At the outer end of a lamp's arm, this part turns the line from horizontal to upright and carries the head. Datum is the axis of the arm's 10 mm tube, which enters from one side and ends 5.5 mm short of the upright axis. From above comes an M10 x 1 threaded tube with a 7.5 mm bore, which holds about 0.8 kg of shade and socket, plus up to 25 N pressed down by hand. When the arm is folded, a flat metal top passes 11.25 mm below the datum, and the arm may sag by 0.8 mm, so nothing may hang lower. A flat mains cord, 5.6 x 2.8 mm, has to be hooked up from the tube through the block on a 9 mm bend before the threaded tube goes in. 20,000 a year, for dry rooms.

Two crossing holes in a short round block: I turn it from brass bar, which drills, taps and brazes well. It is 19 mm across and 19.5 high, centred on the tube, so its underside lies 9.75 mm below the datum. That leaves 1.5 mm over the flat top, or 0.7 after sag.

The upright hole is 9 mm, drilled 14 mm deep from above. Its point stops 2.8 mm short of the underside, which stays closed and smooth where it passes over the pole. Only the top 5 mm are tapped M10 x 1, so the threaded tube stops just above the arm's tube and leaves the cord room to bend.

The side hole, 10.1 mm across and 7.5 deep, takes the arm's tube with 0.05 mm a side for silver brazing, and breaks into the upright hole to let the cord through. Tumbling rounds the edges inside before brazing and plating.

The model, in FreeCAD:

```python
"""Head block. The cord is hooked up through its thread before the nipple goes in.

z = 0 is the underside; the arm's tube enters from +x, with its axis at z = 9.75.
"""

import FreeCAD as App
import Part
from FreeCAD import Vector
from math import radians, tan

FINE_EDGE = 0.2
ARM_M, ARM_P = 10, 1  # M10x1 lamp thread
BARREL_D, BARREL_H = 19, 19.5  # folded, the head block clears the flat metal top below it by 1.5, less 0.8 of sag
LINK_HOLE = 10.1
LINK_DRILL = 7.5
END_TAP, END_DRILL = 5, 14  # depths in the head block


def drilled(mouth, direction, d, depth, thread=0, thread_depth=0):
    """The room of a blind hole that runs from its mouth in the given direction, with its drill point and thread."""
    point = d / 2 / tan(radians(59))
    room = Part.makeCylinder(d / 2, depth, mouth, direction)
    room = room.fuse(Part.makeCone(d / 2, 0, point, mouth + direction * depth, direction))
    if thread:
        room = room.fuse(Part.makeCylinder(thread / 2, thread_depth, mouth, direction))
    return room


def link_hole(z):
    return drilled(Vector(BARREL_D / 2, 0, z), Vector(-1, 0, 0), LINK_HOLE, LINK_DRILL)


def barrel():
    body = Part.makeCylinder(BARREL_D / 2, BARREL_H)
    rims = [e for e in body.Edges if isinstance(e.Curve, Part.Circle)]
    return body.makeChamfer(FINE_EDGE, rims)


end_hole = drilled(Vector(0, 0, BARREL_H), Vector(0, 0, -1), ARM_M - ARM_P, END_DRILL, ARM_M, END_TAP)

result = barrel().cut(end_hole).cut(link_hole(BARREL_H / 2))
Part.show(result)
```
